The right flank of an indoor camera head has an assembly opening that needs a visible, removable cover, 20,000 a year. Measure from the tilt axis, x to the rear, z up, and depth inward from the flank's face, all in mm.

The opening runs from z −14 to +14. Its half-length is 37.6 at the bottom and 37.1 at the top, with upper corner radii of 19.5 in front and 13 behind. Four screw bosses end at depth 2.4, at x ±27 and z −9 and +4.5, with pilots for 2.2 mm countersunk screws. Their heads are 4.4 across.

A round arm hub on the tilt axis passes through and turns by 45°. Its arm goes on after the cover and comes off before it. It is 14.2 across at the flank and about 14.1 at depth 5.4. Nothing may rub on it, and dust should find it hard to get past. The cover carries no load beyond handling.

With no load to carry and a painted face to match the head, this is a plain ABS moulding, 2.2 mm thick.

It follows the opening with 0.2 mm clear all round. Resting on the bosses, its face lies 0.2 mm below the flank, so a small mismatch does not show as a proud edge. A 0.2 mm chamfer breaks the rim. Four countersinks take the screw heads.

The hub's hole is 15.4 mm across, which leaves about 0.6 mm all round, enough for the hub to turn without rubbing. A gap that wide in a 2.2 mm sheet would let dust straight in, so a collar with 1.3 mm walls runs 3 mm further inward. That makes the gap 5.2 mm long. The hole tapers as the hub does, so the gap stays even.

CAD program (CadQuery, mm):

```python
"""Right cover: x runs to the rear, y up and z inward.

The origin lies on the tilt axis in the cover's outer face, 0.2 mm below the flank.
"""

import math
import cadquery as cq


def tan(angle):
    return math.tan(math.radians(angle))


WALL = 2
DRAFT = 1
RIB_DRAFT = 0.6
RIB_T = 1.3
SMALL_CLEAR_D = 2.4
DRUM_TOP = 20.5
PLINTH = 80
PLINTH_TOP = 45.5
ARCH_TOP = 75.5
NOSE_R = 21.5
TAIL_R = 15
COVER_T = 2.2
COVER_GAP = 0.2
COVER_SCREW_X, COVER_SCREW_ZS = 27, (50.5, 64)
COVER_SCREWS = [(side * COVER_SCREW_X, z) for side in (-1, 1) for z in COVER_SCREW_ZS]
COVER_HOLE_D, COVER_COLLAR_L = 15.4, 3  # round the arm's hub
TILT_Z = 59.5


def wall_x(z):
    """Half the length of the housing at a height."""
    return PLINTH / 2 - (z - DRUM_TOP) * tan(DRAFT)


def turned(*points):
    """A solid of revolution about z from (radius, z) points."""
    return cq.Workplane("XZ").polyline(points).close().revolve(360, (0, 0, 0), (0, 1, 0))


def post(d, z_from, z_to, draft=RIB_DRAFT):
    """A drafted round post: d at z_from, thinner toward z_to."""
    thin = d / 2 - abs(z_to - z_from) * tan(draft)
    return turned((0, z_from), (d / 2, z_from), (thin, z_to), (0, z_to))


def make_left_cover():
    """Its outer face lies on z = 0, the tilt axis on z."""
    inset, bottom = WALL + COVER_GAP, PLINTH_TOP + COVER_GAP
    low, top = wall_x(bottom) - inset, ARCH_TOP - inset
    high = wall_x(top) - inset
    return (
        cq.Workplane("XY", origin=(0, -TILT_Z, -COVER_T))
        .polyline([(-low, bottom), (low, bottom), (high, top), (-high, top)])
        .close()
        .extrude(COVER_T)
        .edges("|Z").edges(">Y").edges("<X").fillet(NOSE_R - inset)
        .edges("|Z").edges(">Y").edges(">X").fillet(TAIL_R - inset)
        .faces(">Z").edges().chamfer(0.2)
        .union(post(COVER_HOLE_D + 2 * RIB_T, -COVER_T, -COVER_T - COVER_COLLAR_L, DRAFT))  # collar against dust
        .cut(post(COVER_HOLE_D, 0, -COVER_T - COVER_COLLAR_L))
        .copyWorkplane(cq.Workplane("XY"))
        .pushPoints([(x, z - TILT_Z) for x, z in COVER_SCREWS])
        .cskHole(SMALL_CLEAR_D, 2 * 2.3, 90)
    )


result = make_left_cover().mirror("XY")
```
